Each carbon rod of a delta robot's forearm ends in an aluminium fitting, 16 mm round, with a reamed 6 mm hole square through it. A pin in that hole holds an acetal link that straddles the fitting, its two legs lying from 8.2 to 13.2 mm either side of the rod's axis with eyes that can be bored to suit; the link must swivel freely without grease while springs pull up to 107 N on each leg. The pin must not creep out at speed, yet a fitter has to be able to remove it, with the link in place, after a few thousand hours of daily washing. The yearly number is 720.

A plain pin with three diameters does it, turned from 303 bar, which machines well and stands the washing.

The middle is 6.03 and is pressed into the reamed hole. At one end a 7.5 collar stops against the fitting and sets the depth. The other end is 5.8, so it passes the hole freely on the way in. The link swivels on the collar and the thin end, with its eyes bored 0.2 larger. The pin goes in through the wider eye and is pushed out again from the thin end.

At 28 long it stands 0.8 past each leg. It bends most at the thin end, where the press begins 1 mm inside the hole: 107 N x 3.7 mm / 21.5 mm³ = 18 MPa, which is little for 303. A lead-in of 0.5 at the thin end helps it through the eyes; the same on the collar's outer end only takes off the sharp edge.

CAD program (FreeCAD, mm):

```python
"""Spring anchor. Its middle is pressed into the rod end up to the collar; the horseshoe swivels on the collar and on the thin end."""

import FreeCAD as App
import Part
from FreeCAD import Vector

LEAD_IN = 0.5
ROD_D = 16
ANCHOR_D = 6
ANCHOR_L = 28


def turned(outline):
    """A solid of revolution about Z from (radius, z) corners."""
    points = [Vector(r, 0, z) for r, z in outline]
    face = Part.Face(Part.makePolygon(points + points[:1]))
    return face.revolve(Vector(0, 0, 0), Vector(0, 0, 1), 360)


ANCHOR_PRESS, ANCHOR_END, ANCHOR_COLLAR = 0.03, 5.8, 7.5

thin, seat, collar, half = ANCHOR_END / 2, (ANCHOR_D + ANCHOR_PRESS) / 2, ANCHOR_COLLAR / 2, ANCHOR_L / 2

result = turned([(0, -half), (thin - LEAD_IN, -half), (thin, LEAD_IN - half), (thin, -ROD_D / 2), (seat, 1 - ROD_D / 2), (seat, ROD_D / 2),
               (collar, ROD_D / 2), (collar, half - LEAD_IN), (collar - LEAD_IN, half), (0, half)])
Part.show(result)
```
